Three of these gears share the load between the sun and the fixed ring of a 5:1 stage; 15,000 are needed a year.

The sun has 18 teeth and the ring 72, both module 0.9 with a 20° pressure angle. The planet's axis lies 20.25 mm from theirs. It runs on a needle cage 8 × 11 × 13 mm, with 1.5 mm needles, round a hardened 8.01 mm pin. The carrier gives it 15.2 mm between walls, less a 0.5 mm washer at each end and 0.2 mm of end play. The window round it is 28.5 mm wide.

At peak each of the two meshes pushes with 477 N, so the needles carry 955 N, in both directions. The speed on the pin reaches 2,130 rpm, in grease. Backlash at the carrier must stay under 5 arcmin with the sun held. Gear grinding has to be bought outside.

The centre distance fixes the teeth: 2 × 20.25/0.9 - 18 = 27. Across the tips that is 26.1 mm, which clears the window. The width is what the carrier leaves, 14 mm.

Each tooth meets both sun and ring, and the bore is the needles' outer track, so all these surfaces must be hard over a tough core. I use 16MnCr5: turned, hobbed, carburised 0.25 mm deep, then ground on flanks, bore and faces. The flanks go to an outside grinder.

The bore is 8.01 + 2 × 1.5 + 0.006 = 11.016 mm. To hold that 0.006 mm of play, pins and bores are sorted and paired. About 5.5 mm of steel remains between the bore and the tooth roots.

The teeth are thinned by 0.02 mm. With the needle play, that lets the carrier move 0.026 mm at 20.25 mm, or 4.4 arcmin. The 5 arcmin allowed are 0.029 mm there, and the 0.003 mm between is less than sun, ring and pin places vary. So the ground planets are sorted into grades of tooth thickness 0.005 mm apart, and the grade is picked for each gearbox.

The part in CadQuery (millimetres):

```python
"""Planet."""

from math import acos, cos, degrees, pi, radians, sin, tan
import cadquery as cq

PIN_GRIP = 0.01  # m6 pins in H7 holes
MODULE = 0.9
PRESSURE_ANGLE = 20
PLANET_TEETH = 27
BACKLASH = 0.02  # off the planets' teeth; with the needles' play 4.4 arcmin at the output
PLANET_W = 14
PLANET_D = MODULE * (PLANET_TEETH + 2)
NEEDLES = (8, 11, 13)
NEEDLE_D = (NEEDLES[1] - NEEDLES[0]) / 2
PIN_D = NEEDLES[0] + PIN_GRIP
NEEDLE_PLAY = 0.006  # pins and bores are sorted in classes of 0.002 and paired
RACEWAY_D = PIN_D + 2 * NEEDLE_D + NEEDLE_PLAY


def polar(r, angle):
    return cq.Vector(r * cos(radians(angle)), r * sin(radians(angle)))


def flank(teeth, thin=0.0):
    """One involute flank of a tooth that lies on +X, from root to tip, as (radius, angle)."""
    pitch_r = MODULE * teeth / 2
    base_r = pitch_r * cos(radians(PRESSURE_ANGLE))
    low, high = pitch_r - 1.25 * MODULE, pitch_r + MODULE
    involute = lambda a: tan(a) - a
    half = lambda r: degrees((pi * MODULE / 2 - thin) / (2 * pitch_r) + involute(radians(PRESSURE_ANGLE)) - involute(acos(min(base_r / r, 1))))
    first = max(base_r, low + 0.4 * MODULE)
    points = [(r, half(r)) for r in (first + (high - first) * k / 4 for k in range(5))]
    return [(low, half(first) + degrees(0.3 * MODULE / low)), *points]


def gear_outline(teeth, thin=0.0):
    side = flank(teeth, thin)
    tooth = []
    for way in (-1, 1):
        points = [polar(r, way * a) for r, a in side]
        tooth += [
            cq.Edge.makeTangentArc(points[1], polar(-1, way * side[1][1]), points[0]),
            cq.Edge.makeThreePointArc(*points[1:4]),
            cq.Edge.makeThreePointArc(*points[3:]),
        ]
    (root_r, root_a), (tip_r, tip_a) = side[0], side[-1]
    tooth += [
        cq.Edge.makeThreePointArc(polar(tip_r, -tip_a), polar(tip_r, 0), polar(tip_r, tip_a)),
        cq.Edge.makeThreePointArc(polar(root_r, root_a), polar(root_r, 180 / teeth), polar(root_r, 360 / teeth - root_a)),
    ]
    return cq.Wire.assembleEdges(
        [edge.rotate(cq.Vector(0, 0, 0), cq.Vector(0, 0, 1), 360 * k / teeth) for k in range(teeth) for edge in tooth]
    )


blank = (
    cq.Workplane("XY")
    .circle(PLANET_D / 2 + 0.1)
    .extrude(PLANET_W)
    .edges("%CIRCLE")
    .chamfer(0.4)
    .faces(">Z")
    .workplane()
    .hole(RACEWAY_D)
    .edges(cq.selectors.RadiusNthSelector(0))
    .chamfer(0.3)
)

planet = (
    cq.Workplane("XY")
    .newObject([gear_outline(PLANET_TEETH, BACKLASH)])
    .toPending()
    .extrude(PLANET_W)
    .intersect(blank)
)

result = planet
```
